This link of an enclosed industrial arm (1,000 a year, dusty halls) joins the shoulder axis to a parallel elbow axis 440 mm above, and houses wires and the elbow's 400 W motor (60 mm square, 114 long, parallel to the axes, 150 below the elbow). With x = 0 in its middle plane, its foot turns in a 130 mm gap between a reducer output at x = 33 (80 across, ten M8 on a 46 circle, 5 mm dowel at radius 33, housing 113) and a trunnion at x = −63.5 (60 spigot, six M4 on 68). Its top takes a 115 mm wide housing between a reducer seated at x = 68 (body 86, flange 107, eight M5 on 96) and a 70 × 90 × 10 bearing with a 5 mm seal outside x = −59; the forearm, 40 mm off the elbow axis, folds 200° one way and 70° the other, and peak torques are 459 N m below and 157 N m above. For zeroing, a 5 mm gauge pin enters the foot's trunnion face 55 above the shoulder axis, and another passes through the bearing's cheek into the housing, 50.5 in front of the elbow axis, where an M6 set screw then closes the hole.

The link has to be a closed hollow beam that ends in a fork, with a room wider than its openings. I cast it in A356 in a steel die round a sand core, treat it to T6 and mill it from both sides; 1,000 a year carries the die.

The foot is a barrel, 127 mm long for the 130 mm gap and 140 across at its ends, one of which surrounds the 113 mm reducer. A 12 mm wall lies between the output and the M8 heads.

Above it the beam narrows to 98 × 102 mm with 6 mm walls. As an ellipse that has 39,800 mm³ of section modulus, so 459 N m gives only 12 MPa.

It then widens to a fork 154 mm across, whose outer faces at x = ±77 are open for motor, belt and wires. Two scoops, backed by 4 mm walls, make room for the folded forearm, and each has a flat seat for a stop pad.

CAD program (build123d, mm):

```python
"""Upper arm, with z = 0 on the shoulder axis.

Axis 2 is the shoulder, axis 3 the elbow, and axis 4 runs along the forearm.
"""

import math
from collections import namedtuple
from functools import cache
from build123d import *

UPPER_ARM = 440
ELBOW_OFFSET = 40
LIMITS = {"waist": (-170, 170), "shoulder": (-100, 130), "elbow": (-200, 70), "roll": (-180, 180), "bend": (-120, 120), "flange": (-360, 360)}
STOCK = 1.5  # left on castings for machining
PRINT = 20  # length of core prints
LEAD = 0.5  # lead-in chamfers
PLAY = 0.04  # comes off pilots and running shafts
PITCH = {3: 0.5, 4: 0.7, 5: 0.8, 6: 1.0, 8: 1.25}
CLEAR = {3: 3.4, 4: 4.5, 5: 5.5, 6: 6.6, 8: 9.0}
HEAD = {3: 5.5, 4: 7.0, 5: 8.5, 6: 10.0, 8: 13.0}
Ring = namedtuple("Ring", "circle count screw")
Servo = namedtuple("Servo", "watts frame corner flange pilot bolts shaft shaft_end key length brake encoder wired outlets amps grams")
SERVO_400 = Servo(400, 60, 80, 5.5, 50, Ring(70, 4, 4), 14, 24, 5, 114, 28, 22, "end", (-18, 18), 2.6, 1500)
Reducer = namedtuple("Reducer", "kind size ratio flange thick bolts body length proud out out_bolts dowel pilot cap shaft shaft_end key bore front")
REDUCER = {
    "waist": Reducer("hat", 32, 100, 167, 28, Ring(158, 12, 5), 122, 17, 4, 110, Ring(54, 12, 6), (5, 45), 110, 14, 45, 62, 5, 36, True),
    "shoulder": Reducer("cup", 32, 120, 138, 12, Ring(125, 12, 6), 113, 45, 4, 80, Ring(46, 10, 8), (5, 33), 100, 3, 19, 34, 6, 0, False),
    "elbow": Reducer("cup", 25, 100, 107, 9, Ring(96, 8, 5), 86, 32, 4, 63, Ring(40, 8, 6), (4, 26), 67, 2, 14, 24, 5, 0, False),
    "roll": Reducer("hat", 20, 50, 90, 21, Ring(84, 12, 3), 78, 17, 4, 70, Ring(42, 8, 4), (4, 30), 70, 9, 30, 46, 3, 21, True),
    "bend": Reducer("flat", 20, 80, 70, 7, Ring(62, 8, 3), 56, 21, 2.5, 46, Ring(22, 8, 4), (4, 18), 48, 2, 8, 19, 3, 0, False),
    "flange": Reducer("flat", 17, 50, 62, 20.5, Ring(54, 8, 3), 48, 4, 1, 40, Ring(30, 4, 4), (5, 15.75), 38, 2, 8, 0, 3, 0, True),
}
DOWEL_LENGTH, DOWEL_SUNK = 8, 4
Stage = namedtuple("Stage", "pitch pinion wheel belt width centres screw")
STAGE = {
    "waist": Stage(5, 40, 40, 15, 18, 80, 4),
    "shoulder": Stage(5, 30, 30, 15, 18, 130, 4),
    "elbow": Stage(5, 20, 20, 9, 12, 150, 4),
    "roll": Stage(3, 25, 44, 9, 12, 47.9, 3),
    "bend": Stage(3, 28, 28, 6, 9, 96, 3),
}
Plate = namedtuple("Plate", "thick width back ahead corner screw slots")
PLATE = {
    "waist": Plate(6.35, 108, 44, 40, 10, 5, [(x, y) for x in (-47, 47) for y in (-20, 20)]),
    "shoulder": Plate(6.35, 108, 40, 40, 10, 5, [(x, y) for x in (-47, 47) for y in (-20, 20)]),
    "elbow": Plate(4.76, 83, 30, 30, 18, 4, [(x, y) for x in (-36, 36) for y in (-11, 11)]),
    "roll": Plate(3.04, 42, 33, 21, 5, 3, [(-11, -26), (11, -26), (27, -6)]),
    "bend": Plate(5, 46, 34, 35, 5, 3, [(x, y) for x in (-17, 17) for y in (-27, 28)]),
}
ROLL_EAR = (35, -14, 3)  # how far it reaches, from and to
SLOT_TRAVEL = 3
CAM = 16
CAM_AT = {"shoulder": (0, PLATE["shoulder"].ahead + CAM / 2), "elbow": (0, PLATE["elbow"].ahead + CAM / 2), "roll": (31, ROLL_EAR[2] + CAM / 2)}
Fork = namedtuple("Fork", "gap hub seat seam near wall opening lip seal collar bearing circlip bolts bore")
FORK = {
    "shoulder": Fork(65, 63.5, 78, 90, 108, 21, 60, 2.5, 7, 85, (80, 100, 10), (78.6, 2, 2.2, 3.4), Ring(68, 6, 4), 36),
    "elbow": Fork(59, 57.5, 68, 77, 77, 28, 51, 2, 5, 75, (70, 90, 10), (68.7, 1.5, 1.6, 2.4), Ring(59, 4, 4), 44),
    "bend": Fork(35, 34, 51, 58, 48, 26, 30, 1.5, 4, 48, (45, 58, 7), (44, 1.5, 1.6, 2.5), Ring(36.5, 4, 3), 25),
}
ZERO_PIN = 5
ZERO_PLUG = 6
ZERO_AT = {"shoulder": (0, 55), "elbow": (50.5, 0), "bend": (0, 34)}  # y and z from the axis
SMALL_PAD = (20, 24, 4)


def row(at, width, depth, side, full=0.55):
    """A section that is symmetric both ways, by its half sizes."""
    return (at, -width, width, -depth, depth, side, side, full)


ARM_ROWS = [row(0, 54, 58, 36, 0.6), row(75, 52, 54, 38, 0.6), row(140, 49, 51, 38, 0.6), row(200, 50, 51, 38, 0.6), row(231, 61, 52, 38, 0.58),
            row(261, 90, 53, 33, 0.56), row(284, 98, 54, 28), row(345, 98, 56, 27), row(410, 98, 59, 27), row(UPPER_ARM, 98, 59, 27)]
ARM_ROOM = [row(20, 47, 50, 31, 0.6), row(75, 46, 48, 32, 0.6), row(140, 43, 45, 32, 0.6), row(201, 44, 45, 32, 0.6), row(233, 54, 46, 32, 0.58),
            (262, -67, 59, -47, 47, 24, 16, 0.58), (284, -67, 59, -48, 48, 12, 8, 0.58), (330, -66, 59, -50, 50, 10, 8, 0.58)]
BARREL_WAIST, BARREL_END, BARREL_FLARE = 62, 70, (32, 55)
ARM_ROOT, ARM_WALL = 335, 4
ARM_SCOOPS = ([(57.5, 34), (57.5, 130)], [(62, 96), (62, 100), (55.5, 125), (53, 139), (53, 240)])
ARM_STOPS = ((58, 75), (53.5, 165))  # seats of the rear and the front pad: distance from axis 4, and place along it
ARM_WINDOW = (80, 268, 392)
ARM_SCREWS = [(0, 490), (-50, 406), (50, 406), (-48.5, 352), (48.5, 352), (-47, 295), (47, 295)]
FLANGE_PAIR = 16.5
ALONG_Y = Plane((0, 0, 0), x_dir=(1, 0, 0), z_dir=(0, 1, 0))


def side(x, y=0, z=0, way=None):
    """A plane that looks to one side of the arm; its y is the link's z."""
    way = way or math.copysign(1, x)
    return Plane((x, y, z), x_dir=(0, way, 0), z_dir=(way, 0, 0))


def level(z, y=0, way=1):
    """A plane that looks up or down."""
    return Plane((0, y, z), x_dir=(way, 0, 0), z_dir=(0, 0, way))


def ahead(y, z=0, way=1):
    """A plane that looks forward or back; its y is the link's z."""
    return Plane((0, y, z), x_dir=(-way, 0, 0), z_dir=(0, way, 0))


def shifted(plane, x, y, z=0):
    return Plane(plane.from_local_coords((x, y, z)), x_dir=plane.x_dir, z_dir=plane.z_dir)


def polar(radius, degrees):
    return (radius * math.cos(math.radians(degrees)), radius * math.sin(math.radians(degrees)))


def ring(bolts):
    """Evenly spaced holes that straddle the x axis."""
    return [polar(bolts.circle / 2, (k + 0.5) * 360 / bolts.count) for k in range(bolts.count)]


def rod(d, z0, z1, plane=Plane.XY, at=(0, 0)):
    return Solid.make_cylinder(d / 2, z1 - z0, shifted(plane, *at, z0))


def slab(width, height, z0, z1, plane=Plane.XY, corner=0, at=(0, 0)):
    face = Face.make_rect(width, height)
    face = face.fillet_2d(corner, face.vertices()) if corner else face
    return Solid.extrude(shifted(plane, *at, z0) * face, plane.z_dir * (z1 - z0))


def spun(points, plane=Plane.XY):
    """The solid that an outline of (radius, z) sweeps about the plane's normal."""
    face = Face(Wire.make_polygon([plane.from_local_coords((r, 0, z)) for r, z in points]))
    return Solid.revolve(face, 360, Axis(plane.origin, plane.z_dir))


def outline(plane, at, u0, u1, v0, v1, side0, side1, full):
    """A link's section: flat in front and behind, rounded at both sides."""
    v, half = (v0 + v1) / 2, (v1 - v0) / 2

    def quarter(u, inward, up):
        spots = [(u, v), (u, v + up * full * half), (u + inward * (1 - full), v + up * half), (u + inward, v + up * half)]
        return [plane.from_local_coords((*spot, at)) for spot in spots]

    a, b, c, d = quarter(u1, -side1, 1), quarter(u0, side0, 1)[::-1], quarter(u0, side0, -1), quarter(u1, -side1, -1)[::-1]
    return Wire([Edge.make_bezier(*a), Edge.make_line(a[3], b[0]), Edge.make_bezier(*b), Edge.make_bezier(*c), Edge.make_line(c[3], d[0]), Edge.make_bezier(*d)])


def even(rows, step):
    """Rows at even steps, on curves that pass through the given ones and never overshoot them."""
    steps = [math.hypot(b[0] - a[0], max(abs(v - u) for u, v in zip(a[1:5], b[1:5]))) for a, b in zip(rows, rows[1:])]
    rates = [[(v - u) / h for u, v in zip(a, b)] for a, b, h in zip(rows, rows[1:], steps)]
    slopes = [rates[0], *([2 * p * q / (p + q) if p * q > 0 else 0 for p, q in zip(a, b)] for a, b in zip(rates, rates[1:])), rates[-1]]
    out, count = [], min(max(round(sum(steps) / step), 12), 32)
    for i in range(count):
        s, k = i * sum(steps) / (count - 1), 0
        while k < len(steps) - 1 and s > steps[k]:
            s, k = s - steps[k], k + 1
        t, h = s / steps[k], steps[k]
        out.append([(1 + 2 * t) * (1 - t) ** 2 * a + t * (1 - t) ** 2 * h * p + t * t * (3 - 2 * t) * b + t * t * (t - 1) * h * q
                    for a, b, p, q in zip(rows[k], rows[k + 1], slopes[k], slopes[k + 1])])
    return out


def inset(rows, wall):
    """The rows of the room behind a wall."""
    out = []
    for k, r in enumerate(rows):
        a, b = rows[max(k - 1, 0)], rows[min(k + 1, len(rows) - 1)]
        edges = [r[i] + wall * math.hypot(1, (b[i] - a[i]) / (b[0] - a[0])) * (1 if i % 2 else -1) for i in range(1, 5)]
        out.append((r[0], *edges, r[5] - edges[0] + r[1], r[6] + edges[1] - r[2], r[7]))
    return out


def body(rows, plane=Plane.XY, wall=0, knuckle=False, step=13):
    """A smooth solid through rows; a knuckle closes its far end round the next axis."""
    rows = inset(even(rows, step), wall)
    sections = [outline(plane, *r) for r in rows]
    solid = Solid.make_loft(sections)
    if not knuckle:
        return solid
    axis = Axis(plane.from_local_coords((0, (rows[-1][3] + rows[-1][4]) / 2, rows[-1][0])), plane.x_dir)
    rim = [edge for edge in sections[-1].edges() if (edge.center() - axis.position).dot(plane.y_dir) > 0]
    faces = solid.faces().sort_by(Axis(plane.origin, plane.z_dir))[:-1]
    return Solid(Shell([*faces, *(Face.revolve(edge, 180, axis) for edge in rim)]))


Cut = namedtuple("Cut", "kind plane size depth spots inner through fit", defaults=(0, ((0, 0),), 0, False, False))


def cutters(cut):
    """What a feature takes away."""
    plane, size, depth = cut.plane, cut.size, cut.depth
    if cut.kind == "face":
        return [slab(*size, 0, 2 * STOCK, plane)] if isinstance(size, tuple) else [rod(size, 0, 2 * STOCK, plane)]
    if cut.kind == "pocket":
        return [slab(*size[:2], -depth, STOCK, plane, size[2])]
    if cut.kind == "spigot":
        r, wide = size / 2, cut.inner / 2
        return [spun([(r - LEAD, 0), (r, -LEAD), (r, -depth), (wide, -depth), (wide, 0)], plane)]
    if cut.kind == "back":
        return [rod(size, -depth - 2 * STOCK, -depth, plane)]
    if cut.kind == "notch":
        return [rod(size, -depth, STOCK, plane) + slab(cut.inner, size, -depth, STOCK, plane, at=(cut.inner / 2, 0))]
    if cut.kind == "slot":
        return [slab(cut.inner, size, -depth, 0, plane, at=(x, y)) + [rod(size, -depth, 0, plane, (x + end * cut.inner / 2, y)) for end in (-1, 1)] for x, y in cut.spots]
    if cut.kind == "spot":
        return [rod(size, 0, depth, plane, at) for at in cut.spots]
    r = size / 2
    if cut.kind == "seat" and cut.fit:
        wall = [(r + LEAD, 0), (r, -LEAD), (r, -depth), (0, -depth)]
    elif cut.kind == "tap" and not cut.through:
        core, floor = r - PITCH[size] / 2, -depth - 2 * PITCH[size]
        wall = [(r, 0), (r, -depth), (core, -depth), (core, floor), (0, floor - 0.6 * core)]
    else:
        wall = [(r, 0), (r, -depth), (0, -depth)]
    return [spun([(0, 0), *wall], shifted(plane, *at)) for at in cut.spots]


def machined(cuts):
    """Cuts the features out of the part that is being built."""
    for kinds in (("face", "back"), ("seat", "pocket", "spigot"), ("spot", "notch"), ("drill", "tap"), ("ream", "slot")):
        if tools := [tool for cut in cuts.values() if cut.kind in kinds for tool in cutters(cut)]:
            add(tools, mode=Mode.SUBTRACT, clean=False)


def cored(cuts):
    """The cores of the seats, smaller by the stock."""
    seats = [cut for cut in cuts.values() if cut.kind == "seat"]
    return [rod(c.size - 2 * STOCK, -c.depth + (-2 * STOCK if c.through else STOCK), 2 * STOCK, c.plane) for c in seats]


def flange_holes(joint):
    """The wrist's reducer is screwed in pairs beside the flats of its motor."""
    bolts = REDUCER[joint].bolts
    return [polar(bolts.circle / 2, a + b) for a in range(0, 360, 90) for b in (-13, 13)] if joint == "flange" else ring(bolts)


def output_holes(joint):
    """The tool flange is screwed in two opposite gaps between its own four threads, and dowelled in a third."""
    bolts = REDUCER[joint].out_bolts
    return [polar(bolts.circle / 2, a + b) for a in (90, 270) for b in (-FLANGE_PAIR, FLANGE_PAIR)] if joint == "flange" else ring(bolts)


def output_cuts(joint, face, wall, slot=0):
    """Pilot, dowel and screw holes where a link lies on a reducer's output."""
    r = REDUCER[joint]
    kind, width = ("slot", r.dowel[0] + PLAY) if slot else ("ream", r.dowel[0])
    return {
        "output pilot": Cut("seat", face.offset(r.proud - 1), r.out, r.proud - 1, fit=True),
        "output screws": Cut("drill", face, CLEAR[r.out_bolts.screw], wall + STOCK, output_holes(joint), through=True),
        "output dowel": Cut(kind, face, width, DOWEL_LENGTH - DOWEL_SUNK + 0.5, [(r.dowel[1], 0)], inner=slot),
    }


def zero_seat(joint, x, y=0, z=0):
    return side(-x, y + ZERO_AT[joint][0], z + ZERO_AT[joint][1])


def cheek_cuts(joint, y, z):
    """The two cheeks of a fork: the reducer's seat in the far one, seal and bearing in the near one."""
    f, r = FORK[joint], REDUCER[joint]
    lip = f.collar + 4
    return {
        "reducer recess": Cut("seat", side(f.seam, y, z), r.flange + 1, f.seam - f.seat, inner=r.body),
        "reducer pilot": Cut("seat", side(f.seat, y, z), r.body, f.seat - f.gap, through=True, fit=True),
        "reducer threads": Cut("tap", side(f.seat, y, z), r.bolts.screw, f.seat - f.gap, flange_holes(joint), through=True),
        "bearing seat": Cut("seat", side(-f.near, y, z), f.bearing[1], f.near - f.gap - f.lip, inner=lip, fit=True),
        "seal lip": Cut("seat", side(-f.gap - f.lip, y, z), lip, f.lip, through=True),
        "zero pin guide": Cut("ream", zero_seat(joint, f.near, y, z), ZERO_PIN, f.near - f.gap, through=True),
        "zero plug thread": Cut("tap", zero_seat(joint, f.near, y, z), ZERO_PLUG, ZERO_PLUG + 2),
    }


def hub_cuts(joint, near_wall, sunk=1):
    """The link inside a fork: the reducer's output on the far side, the trunnion on the near side."""
    f, r = FORK[joint], REDUCER[joint]
    out = f.seat - r.length
    return {
        "reducer room": Cut("seat", side(f.hub), r.body + 2, f.hub - out - r.proud + 1, inner=r.out),
        **output_cuts(joint, side(out), out - f.wall),
        "trunnion pilot": Cut("seat", side(-f.hub), f.opening, near_wall, through=True, fit=True),
        "trunnion threads": Cut("tap", side(-f.hub), f.bolts.screw, near_wall, ring(f.bolts), through=True),
        "zero pin hole": Cut("ream", zero_seat(joint, f.hub), ZERO_PIN, ZERO_PIN),
        "faces under the output screws": Cut("spot", side(f.wall, way=-1), HEAD[r.out_bolts.screw] + 0.5, sunk + 1, output_holes(joint)),
    }


F2, F3, F5 = FORK.values()
R1, R2, R3, R4, R5, R6 = REDUCER.values()
ELBOW_MOTOR = side(F3.seat, 0, UPPER_ARM - STAGE["elbow"].centres)
TIE_SEAT = {"turret": side(-78, 18, 314), "upper arm": side(-69, 0, 352), "forearm": side(38, 280, 0, -1), "cheek": side(-42, 369, 12)}


def tie_cuts(name):
    return {f"{name} tie seat": Cut("spot", TIE_SEAT[name], 20, 2), f"{name} tie thread": Cut("tap", TIE_SEAT[name], 3, 6)}


def cam_cuts(joint, seat):
    depth = FORK[joint].seam - seat.origin.X
    return {"tension cam seat": Cut("spot", seat, CAM + SLOT_TRAVEL + 1, depth + 1, [CAM_AT[joint]]), "tension cam thread": Cut("tap", seat, 3, 5.8, [CAM_AT[joint]])}


ARM_CUTS = {
    "far cover seat": Cut("face", side(F3.seam, 0, 372), (122, 264)),
    "near cover seat": Cut("face", side(-F3.seam, 0, 372), (122, 264)),
    "far barrel end": Cut("face", side(F2.hub), 2 * BARREL_END + 4, inner=R2.body),
    "near barrel end": Cut("face", side(-F2.hub), 2 * BARREL_END + 4, inner=F2.opening),
    **hub_cuts("shoulder", 11),
    **cheek_cuts("elbow", 0, UPPER_ARM),
    "motor plate seat": Cut("pocket", ELBOW_MOTOR.offset(F3.seam - F3.seat), (84, 66, 18), F3.seam - F3.seat, inner=40),
    "motor plate threads": Cut("tap", ELBOW_MOTOR, 4, 7.5, PLATE["elbow"].slots),
    **cam_cuts("elbow", ELBOW_MOTOR),
    "far cover threads": Cut("tap", side(F3.seam), 3, 6, ARM_SCREWS[1:]),
    "near cover threads": Cut("tap", side(-F3.seam), 3, 6, ARM_SCREWS),
    **tie_cuts("upper arm"),
}
Casting = namedtuple("Casting", "outer core prints")  # what the die forms; the sand core; those parts of it that lie in the die


def united(solids):
    for solid in solids:
        add(solid, clean=False)


@cache
def arm_skin(wall=0):
    return body(ARM_ROWS, wall=wall, knuckle=True)


FOLDED = [Pos(0, 0, UPPER_ARM) * Rot(-limit, 0, 0) * Pos(0, 0, ELBOW_OFFSET) for limit in LIMITS["elbow"]]  # axis 4 at the limits of axis 3
REAR_STOP = Plane(FOLDED[0] * level(*ARM_STOPS[0], -1).location)
FRONT_STOP = Plane(FOLDED[1] * level(-ARM_STOPS[1][0], ARM_STOPS[1][1]).location)


def arm_scoops(wall=0):
    """Room for the elbow housing and the forearm at both limits of axis 3."""
    return [spun([(0, scoop[0][1]), *((r + wall, y) for r, y in scoop), (0, scoop[-1][1])], Plane(place * ahead(0).location)) for scoop, place in zip(ARM_SCOOPS, FOLDED)]


def upper_arm_casting():
    end, (flare_in, flare_out) = F2.hub + STOCK, BARREL_FLARE
    (width, low, high), (rear, front) = ARM_WINDOW, arm_scoops()
    with BuildPart() as outer:
        add(arm_skin(), clean=False)
        with BuildSketch(ALONG_Y):  # barrel round axis 2
            with BuildLine():
                for way in (-1, 1):
                    Spline((way * flare_in, BARREL_WAIST), (way * flare_out, BARREL_END), tangents=[(way, 0), (way, 0)])
                Line((-flare_in, BARREL_WAIST), (flare_in, BARREL_WAIST))
                Polyline((flare_out, BARREL_END), (end, BARREL_END), (end, 0), (-end, 0), (-end, BARREL_END), (-flare_out, BARREL_END))
            make_face()
        revolve(axis=Axis.X, clean=False)
    prints = [*(slab(130, 272, STOCK, 30, ARM_CUTS[f"{which} cover seat"].plane) for which in ("far", "near")), *(rod(2 * BARREL_END + 8, STOCK, PRINT, side(x)) for x in (-F2.hub, F2.hub)),
              slab(2 * F3.gap, 180, -70, 70, ahead(0, ARM_ROOT + 90), 4), rear, front & slab(2 * F3.gap - 6, 400, 0, UPPER_ARM),
              *(slab(SMALL_PAD[0] + 2, SMALL_PAD[1] + 2, 0, 5, seat, 4) for seat in (REAR_STOP, FRONT_STOP))]
    with BuildPart() as core:
        add(body(ARM_ROOM), clean=False)
        add(rod(2 * BARREL_WAIST - 14, 11 - F2.hub, F2.wall + 5, Plane.YZ), clean=False)
        add(rod(2 * BARREL_WAIST + 4, F2.wall - 1, F2.hub, Plane.YZ), mode=Mode.SUBTRACT, clean=False)
        for scoop in arm_scoops(ARM_WALL):
            add(scoop, mode=Mode.SUBTRACT, clean=False)
        add([slab(SMALL_PAD[0] + 12, 44, -7, 0, seat, 4, (0, 9)) for seat in (REAR_STOP, FRONT_STOP)], mode=Mode.SUBTRACT, clean=False)
        add(slab(SERVO_400.frame + 2, SERVO_400.frame + 3, -24, 15, ELBOW_MOTOR, 4), clean=False)
        add(slab(width, 60, -22, 5, side(-F3.seam, 0, low + 30), 10), clean=False)
        add(slab(width - 4, high - low - 30, -7, 5, side(-F3.seam, 0, (high + low + 30) / 2), 10), clean=False)
        add(slab(width - 4, 40, -12, 5, side(F3.seam, 0, ARM_ROOT + 21), 10), clean=False)
        united([*cored(ARM_CUTS), *prints])
    return Casting(outer.part, core.part, prints)


casting = upper_arm_casting()
cuts = ARM_CUTS

with BuildPart() as link:
    add(casting.outer, clean=False)
    add(casting.core, mode=Mode.SUBTRACT, clean=False)
    machined(cuts)

result = link.part
```
